One wall of the cover over a palletizer's arm. A cable-carrying bar sticks out through it and travels with the carriage inside.

Datum: the rear lower corner; lengths run forward.
- A folded top sheet joins along the edges. Its profile passes through (0, 448), (1661, 448), (1923, 218) and (1923, 0).
- Five M5 screws hold the lower edge, 10 up, the first at 88.5 and then every 430.
- The bar is 46 long and 76 high, centred 306 up. Its centre travels from 448 to 1,548, and up to 30 further at each end when the carriage runs into its buffers.
- Keep dust and hands out as far as the bar allows.
- The wall carries its own weight and half of the folded top sheet, which weighs about 13 kg with its lugs. The opposite wall is a door; while that is off, this wall carries the whole sheet. While the door is hung or taken off, its 10 kg hang on the sheet's far edge too.
- 60 a year.

The wall is 2.5 mm S235, flat, laser-cut in one go with its holes and then welded to the top sheet. The outline follows that sheet's profile, sloping nose included. With the door off, the top sheet's 13 kg hang 210 mm out from the wall. That is 27 N m, and in 1.5 mm, the top sheet's own thickness, it bends the 558 mm of sheet beside the slot's upper edge to about 130 MPa, against a yield of 235. But until its lower screws are in, the door hangs on the sheet's far edge. Its 10 kg, 420 mm out, add 41 N m, and by the same sum the 68 N m make about 325 MPa. So 1.5 mm is too thin, and the wall is 2.5 mm, which brings this down to about 117.

The extra millimetre lies on the outside. There the bar carries a chain bracket, and ahead of the slot the heads of two of its M5 screws pass in front of the wall. They would clear 1.5 mm sheet by 2.75 mm, but clear this wall by only 1.75. I ask the bracket's designer for extra-low heads there, at most 1.5 mm high, which leave 3 mm.

The slot is the part that needs care. The bar's ends sweep from 425 to 1,571 in normal travel, and the run into the buffers adds 30 each way. I cut the slot from 393 to 1,603, so 2 mm is left at the very worst; a shorter slot would be hit before the buffer had done its work. In height it is 98 for a bar of 76, with 12 mm free below and 10 above, and it stays no wider than that. Its corners have a 4 mm radius. The screw holes are 5.5 mm. The edges of the outline and the slot are broken by 0.3 mm, since people reach past them.

A bare slot keeps out neither dust nor hands: beside the bar, 1,164 mm of it stand open at the full 98. So the wall has two rows of seven 4.1 mm rivet holes, 244 and 366 up, every 195 from 413 to 1,583. They hold two brush strips on the inside, 1,210 long, whose bristles reach 49 mm into the slot and meet in the middle. The end rivets lie 20 mm from the strips' ends. Brushes hold back dust but not a hand, and the bar comes within 32 mm of the slot's ends in normal travel. So the arm may run only with people kept out by the fence, its gate switch and the light curtain.

The part in CadQuery (millimetres):

```python
"""Slotted cover side."""

import cadquery as cq

CLEAR = {4: 4.5, 5: 5.5, 6: 6.6, 8: 9, 10: 11, 12: 13.5, 16: 17.5}
EDGE_BREAK = 0.3  # large plates, panels, trays and open tube ends are brushed by hand before the coat; small plates are tumbled
ARM_TIP = -2359
COVER_ROOT = -462
COVER_T, COVER_WALL_T = 1.5, 2.5  # the folded top sheet, and this wall, which carries it and at times the door
COVER_Z = (1102, 1550)
COVER_NOSE = -2385
COVER_CHAMFER = (262, 230)
COVER_SLOT_Y, COVER_SLOT_Z, COVER_SCREW_Z, COVER_SCREW_PITCH = (-2065, -855), (1358, 1456), 1112, 430
BRUSH_RIVET, BRUSH_PITCH, BRUSH_EDGE = 4.1, 195, 12  # rivet holes of the two brush strips, and how far they lie from the slot

EDGE_MID = (COVER_ROOT + ARM_TIP) / 2
SLOT_W = COVER_SLOT_Y[1] - COVER_SLOT_Y[0]
SLOT_H = COVER_SLOT_Z[1] - COVER_SLOT_Z[0]


def side_plane(y, z):
    """The inner face of the wall, with its origin at a point given in machine coordinates."""
    return cq.Workplane("YZ", origin=(0, y - COVER_ROOT, z - COVER_Z[0]))


def cover_outline():
    """Rear edge, top, sloping nose and front edge."""
    nose, top = COVER_NOSE - COVER_ROOT, COVER_Z[1] - COVER_Z[0]
    knee = (nose + COVER_CHAMFER[0], top)
    brow = (nose, top - COVER_CHAMFER[1])
    return [(0, 0), (0, top), knee, brow, (nose, 0)]


def make_slotted_cover_side(edge_break=EDGE_BREAK):
    slot_plane = side_plane(sum(COVER_SLOT_Y) / 2, sum(COVER_SLOT_Z) / 2)
    slot = slot_plane.rect(SLOT_W, SLOT_H).extrude(COVER_WALL_T).edges("|X").fillet(4)

    panel = (
        cq.Workplane("YZ")
        .polyline(cover_outline())
        .close()
        .extrude(COVER_WALL_T)
        .edges("|X")
        .fillet(2 * COVER_T)  # its corners follow the bends of the top sheet
        .cut(slot)
    )
    if edge_break:
        panel = panel.faces("|X").edges().chamfer(edge_break)

    screws = (
        side_plane(EDGE_MID, COVER_SCREW_Z)
        .rarray(COVER_SCREW_PITCH, 1, 5, 1)
        .circle(CLEAR[5] / 2)
        .extrude(COVER_WALL_T)
    )
    rivets = (
        side_plane(sum(COVER_SLOT_Y) / 2, sum(COVER_SLOT_Z) / 2)
        .rarray(BRUSH_PITCH, SLOT_H + 2 * BRUSH_EDGE, 7, 2)
        .circle(BRUSH_RIVET / 2)
        .extrude(COVER_WALL_T)
    )
    return panel.cut(screws).cut(rivets)


result = make_slotted_cover_side()
```
